A worm reducer turns a large gear through a pinion that overhangs its hollow output. This shaft joins the two.

- Datum: the upper face of the reducer's output. Bore 18 mm, 78 mm long, keyway for a 6 x 6 x 50 key.
- Pinion: 18 mm bore, 27 mm wide, standing 6 to 33 mm above the datum, on a 6 x 6 x 25 key.
- The mesh is centred 19.5 mm above the datum.
- Both ends are held by an M6 screw and a 22 mm washer, which must clamp pinion and output, not the shaft.
- Peak load: 88 N m, reversing, with 3.1 kN across the shaft at the mesh.
- The shaft comes out upward with its pinion for repair.
- 300 a year.

The two bores fix the diameter at 18 mm, so the material must supply the strength. Bending reaches 3.1 kN x 19.5 mm / 572 mm3 = 106 MPa at the reducer's face. Where the pinion's keyseat begins, bending and torsion are each about 90 MPa, before the notch. With reversing loads, that calls for 42CrMo4.

A collar, 26 mm across and 6 mm long, sets the pinion's height and rests on the reducer's output. Each end stops 0.5 mm short of the part it carries, so the washers pull pinion and output against the collar. That fixes everything lengthwise without a circlip groove.

The seats are 17.97 mm, a slip fit that lets the shaft be drawn out. Both keyseats lie on the same side and are 3.5 mm deep. The shaft is turned from bar, the keyseats are milled and both ends tapped M6.

The model, in FreeCAD:

```python
"""Pinion shaft."""

import FreeCAD as App
import Part
from FreeCAD import Vector
from math import hypot

PITCH = {3: 0.5, 4: 0.7, 5: 0.8, 6: 1, 8: 1.25, 10: 1.5, 12: 1.75}
TAP_DRILL = {3: 2.5, 4: 3.3, 5: 4.2, 6: 5, 8: 6.8, 10: 8.5}
SLIP = 0.03  # taken off a shaft that slides into its bore
PINION_W, PINION_BORE = 27, 18
PINION_KEY, PINION_KEY_Z = (6, 6, 25, 3.5), 18.7
HUB_KEY, HUB_KEY_Z = (6, 6, 50, 3.5), -39
SHAFT_COLLAR, SHAFT_THREAD = (26, 6), 16
REDUCER_HUB = 78


def chamfered(section):
    """The corners (radius, z) of a half section; a third number chamfers that corner."""
    points = []
    for before, corner, after in zip(section[-1:] + section, section, section[1:] + section[:1]):
        if len(corner) == 2:
            points.append(corner)
            continue
        for other in (before, after):
            share = corner[2] / hypot(other[0] - corner[0], other[1] - corner[1])
            points.append((corner[0] + (other[0] - corner[0]) * share, corner[1] + (other[1] - corner[1]) * share))
    return points


def half_section(section):
    points = [Vector(r, 0, z) for r, z in chamfered(section)]
    return Part.Face(Part.makePolygon(points + points[:1]))


def make_turned(section):
    return half_section(section).revolve(Vector(0, 0, 0), Vector(0, 0, 1), 360)


def drilled_depth(d, thread):
    return thread + 3 * PITCH[d]


def tapped(d, thread):
    """A blind tapped hole, down from the origin."""
    core, depth = TAP_DRILL[d] / 2, drilled_depth(d, thread)
    return make_turned([(0, 0), (d / 2, 0), (d / 2, -thread), (core, -thread), (core, -depth), (0, -depth)])


def key_outline(key, shaft_d, z):
    """The floor of a keyseat on the +x side of a shaft."""
    x, r = shaft_d / 2 - key[3], key[0] / 2
    low, high = z - key[2] / 2 + r, z + key[2] / 2 - r
    edges = [
        Part.LineSegment(Vector(x, r, low), Vector(x, r, high)).toShape(),
        Part.Arc(Vector(x, r, high), Vector(x, 0, high + r), Vector(x, -r, high)).toShape(),
        Part.LineSegment(Vector(x, -r, high), Vector(x, -r, low)).toShape(),
        Part.Arc(Vector(x, -r, low), Vector(x, 0, low - r), Vector(x, r, low)).toShape(),
    ]
    return Part.Face(Part.Wire(edges))


def shaft_section(bore, hub, collar, width):
    """The hollow output of a reducer lies below the collar, the pinion above it."""
    r, bottom, top = (bore - SLIP) / 2, 0.5 - hub, collar[1] + width - 0.5
    return [(0, bottom), (r, bottom, 1), (r, 0), (collar[0] / 2, 0, 0.5), (collar[0] / 2, collar[1], 0.5), (r, collar[1]), (r, top, 0.5), (0, top)]


section = shaft_section(PINION_BORE, REDUCER_HUB, SHAFT_COLLAR, PINION_W)
bore = PINION_BORE
keys = [(PINION_KEY, PINION_KEY_Z), (HUB_KEY, HUB_KEY_Z)]
screw = 6
thread = SHAFT_THREAD

shaft = make_turned(section)
for key, z in keys:
    shaft = shaft.cut(key_outline(key, bore, z).extrude(Vector(key[1], 0, 0)))

hole = tapped(screw, thread)
shaft = shaft.cut(hole.translated(Vector(0, 0, section[-1][1])))
shaft = shaft.cut(hole.rotated(Vector(0, 0, 0), Vector(1, 0, 0), 180).translated(Vector(0, 0, section[0][1])))

result = shaft
Part.show(result)
```
